Background: the legs of a stationary humanoid are steel posts under stacked covers. This cover closes the back of the knee, between shin and thigh.

Origin at the post's centre, floor level; y backward.

- Post 50 mm square, M4 thread in the rear face (y 25) at height 545.
- Front half meets it at y 0. It has M4 threads at x ±36, heights 440 and 610, and two tabs whose outer faces lie at x ±44, with pilot holes for 3.5 mm tapping screws at y 12, height 510.
- The shin cover goes on later and encloses everything below height 473; inside it measures 112 mm across and reaches y 54.
- The thigh cover likewise encloses everything above 642: 130 mm across, to y 59.
- The knee must stay closed behind both edges, down to 400 and up to 655.
- Indoors, no load but handling. Yearly need: 40.

Both neighbours hide the ends of this cover, so it runs from height 396 to 660 and stays open top and bottom. It is 102 mm wide at the middle and 128 mm at the top, which still fits inside the thigh cover.

At 40 a year I sinter it in PA12 with a 3 mm wall and paint it. One M4 screw at 545 holds it to the post through a 14 mm boss. Four more, at 440 and 610, draw the front half on. Bulkheads 3 mm thick at those two heights brace the bosses round the post. The heads sit in wells on 5 mm floors.

The two rows are 170 mm apart, and the seam between them could gape in plain view. A flat seat on each side at height 510 takes a tapping screw into the front half's tab and pulls the edges together. A groove 6 mm wide and 1.2 mm deep runs round at the same height.

CAD program (CadQuery, mm):

```python
"""Knee back."""

import cadquery as cq

WALL = 3
CREASE_DEPTH = 1.2
CLEAR = {4: 4.5}
HEAD_ROOM = {4: 8.5}
POST = 50
POST_PLAY = 0.6
POST_TOP = 1004
LEG_SCREW_Z = 545
KNEE_ROWS = [(396, 52, -77, 52, 24), (510, 51, -77, 50, 24), (600, 57, -77, 53, 24), (660, 64, -77, 58, 25)]
FRONT_BEVEL, BACK_BEVEL = 0.62, 0.35
KNEE_SEAM_Z = 510
KNEE_SEAM_WIDTH = 6
SHELL_TIES = (36, (440, 610))  # x and heights of the bosses that join the halves
BOSS = {3: 10, 4: 12}
BOSS_FLOOR = 5
LAP_SCREWS = [(s * 51.5, 12, KNEE_SEAM_Z) for s in (1, -1)]
LAP_SCREW, LAP_WALL = 3.5, 7.5


def both_sides(half):
    return [*half, *((-u, v) for u, v in reversed(half) if u)]


def leg_solid(rows, inset=0):
    outlines = []
    for k, (z, half, front, back, facet) in enumerate(rows):
        z += 0.2 * inset * ((k == len(rows) - 1) - (k == 0))
        half, front, back, facet = half - inset, front + inset, back - inset, facet - 0.28 * inset
        bevel = BACK_BEVEL * (half + inset) - 0.6 * inset
        side = [(facet, front), (half, front + FRONT_BEVEL * (half - facet)), (half, back - bevel), (half - bevel, back)]
        outlines.append(cq.Wire.makePolygon([cq.Vector(x, y, z) for x, y in both_sides(side)], close=True))
    return cq.Workplane(obj=cq.Solid.makeLoft(outlines, True))


def tie_spots():
    x, heights = SHELL_TIES
    return [(s * x, z) for z in heights for s in (1, -1)]


def post_fittings(rows):
    """Bulkheads round the post and the bosses for the screws of a leg shell, as far out as the middle of its wall"""
    bulkheads = cq.Workplane("XY").pushPoints([(0, 0, z) for z in SHELL_TIES[1]]).box(180, 180, WALL)
    post_boss = cq.Workplane("XZ", origin=(0, POST / 2, LEG_SCREW_Z)).circle(BOSS[4] / 2 + 1).extrude(-65)
    tie_bosses = cq.Workplane("XZ").pushPoints(tie_spots()).circle((BOSS[4] + 1) / 2).extrude(95, both=True)
    post = cq.Workplane("XY", origin=(0, -POST_PLAY / 2, 0)).rect(POST + 2 * POST_PLAY, POST + POST_PLAY).extrude(POST_TOP)
    return (
        bulkheads.union(post_boss)
        .union(tie_bosses)
        .intersect(leg_solid(rows, WALL / 2))
        .cut(post)
    )


def sunk_screws(size, y, spots):
    """Clearance holes through the floor of each boss, and the wells that their heads go down."""
    drills = cq.Workplane("XZ", origin=(0, y, 0)).pushPoints(spots).circle(CLEAR[size] / 2).extrude(-BOSS_FLOOR)
    wells = cq.Workplane("XZ", origin=(0, y + BOSS_FLOOR, 0)).pushPoints(spots).circle(HEAD_ROOM[size] / 2).extrude(-160)
    return drills.union(wells)


def seam_ring(rows):
    band = cq.Workplane("XY", origin=(0, 0, KNEE_SEAM_Z)).box(180, 190, KNEE_SEAM_WIDTH)
    return band.cut(leg_solid(rows, CREASE_DEPTH))


# The back is screwed to the post, and the front to the back.
back_half = cq.Workplane("XY").box(200, 200, POST_TOP, centered=(True, False, False))
result = (
    leg_solid(KNEE_ROWS)
    .cut(leg_solid(KNEE_ROWS, WALL))
    .union(post_fittings(KNEE_ROWS))
    .intersect(back_half)
    .cut(sunk_screws(4, POST / 2, [(0, LEG_SCREW_Z)]))
    .cut(sunk_screws(4, 0, tie_spots()))
    .cut(seam_ring(KNEE_ROWS))
)

# A flat seat and a clearance hole for each side screw.
for seat in LAP_SCREWS:
    inward = -LAP_WALL if seat[0] > 0 else LAP_WALL
    side = cq.Workplane("YZ", origin=seat)
    result = result.union(side.circle(BOSS[3] / 2).extrude(inward))
    result = result.cut(cq.Workplane("YZ", origin=seat).circle((LAP_SCREW + 0.4) / 2).extrude(inward))
```
